A robot's arm has a plastic shell round a steel core. At the shoulder the core is a bar, 20 mm square, that passes through the shell's flat inner face. This part ties shell to bar there.

Measured from the bar's axis:
- The shell's face is 3 mm ABS, square to the bar, with a 31 mm hole round it.
- A cable passes through a 14 mm hole in that face, 24 mm below the axis and 3 mm forward. Keep all of that hole open.
- The part lies against the inside of the face. It is joined to the bar before the shell closes round it.
- It carries the arm's shell, about 5 N.

Two per robot, 1,200 a year.

The load is tiny. What counts is a flat area for adhesive round the shell's 31 mm hole, fixed firmly to the bar. A disc does that, laser-cut from 3 mm mild steel, which can be welded to the bar and coated with it.

At 54 mm across it leaves a ring 11.5 mm wide outside the shell's hole. The square opening is 20.4 mm, so it slides along the 20 mm bar to its place with 0.2 mm on each side.

The shell's cable hole reaches 31 mm from the axis, past the disc's rim at 27 mm, so I cut a notch, 14 mm wide and open at the rim. Its round end lies over the shell's own cable hole, so the two edges match. About 7 mm of steel remains between notch and square opening.

The model, in build123d:

```python
"""Arm flange."""

import math
from build123d import *

LEAN = 7  # degrees by which the cable hole lies forward (+x) of straight below (-y) the bar's axis
ARM_TUBE = 20
ARM_FLANGE_D, ARM_FLANGE_T, LEAD_HOLE, LEAD_BELOW = 54, 3, 14, 24


def sin(degrees):
    return math.sin(math.radians(degrees))


def cos(degrees):
    return math.cos(math.radians(degrees))


LEAD_AT = (LEAD_BELOW * sin(LEAN), -LEAD_BELOW * cos(LEAN))

with BuildPart() as flange:
    with BuildSketch():
        Circle(ARM_FLANGE_D / 2)
        Rectangle(ARM_TUBE + 0.4, ARM_TUBE + 0.4, mode=Mode.SUBTRACT)
        SlotCenterPoint(Vector(LEAD_AT) * 1.2, LEAD_AT, LEAD_HOLE, mode=Mode.SUBTRACT)  # notch for the leads
    extrude(amount=ARM_FLANGE_T)

result = flange.part
```
